- This part carries the cup of an inspection mirror and lets it swivel.
- Datum: the swivel's centre.
- At the datum, two dimpled plates 4.4 mm apart grip a 5.5 mm ball. Their edge is 3.75 mm away, and this part must be able to tilt 10° before touching it.
- The cup is stainless sheet, 0.5 mm thick and 52.5 mm across, with a flat back. Its centre is 42 mm from the datum, so its edge begins at 15.75 mm. It must be joined before the glass goes in, and nothing may pass through its floor.
- Load: 10 N on the middle of the mirror, square to it.
- The ball runs dry, in damp and oily places.
- Yearly need: 200,000.

Stainless 304 wire welds directly to the stainless cup and needs no plating. At this volume cold heading beats turning the part from bar: the ball is only 1.8 times the 3 mm wire, so it can be gathered from it. A 3 mm shank in the 4.4 mm gap gives the 10° of tilt.

From the cup's edge the last 20 mm is extruded to two flats, 2 mm apart. A round wire would touch the cup along a line. The flat gives a face 2.2 mm wide for two resistance welds, and it ends short of the cup's centre.

The flats' start is the weakest section: 10 N × 26.25 mm over 1.7 mm³ is about 154 MPa. The welds on thin sheet are the doubtful point, and need a peel test.

The part in OpenSCAD (millimetres):

```openscad
// Ball stem. Ball at the origin, shank along z; the tail's flats begin at the cup's rim.

$fn = 96;

CUP_D = 52.5;
HEAD_REACH = 42;  // ball centre to mirror centre
STEM_D = 3;
TAIL_L = 20;  // flat tail, welded behind the cup; extruded to the wire's width, not spread
TAIL_T = 2;
BALL_D = 5.5;

eps = 0.01;

tail_at = HEAD_REACH - CUP_D / 2;

module shank() {
    cylinder(d = STEM_D, h = tail_at + TAIL_L);
}

module flats() {
    for (side = [-1, 1])
        translate([0, side * (TAIL_T + STEM_D) / 2, tail_at])
            linear_extrude(height = TAIL_L + eps)
                square([2 * STEM_D, STEM_D], center = true);
}

module stem() {
    difference() {
        union() {
            sphere(d = BALL_D);
            shank();
        }
        flats();
    }
}

stem();
```
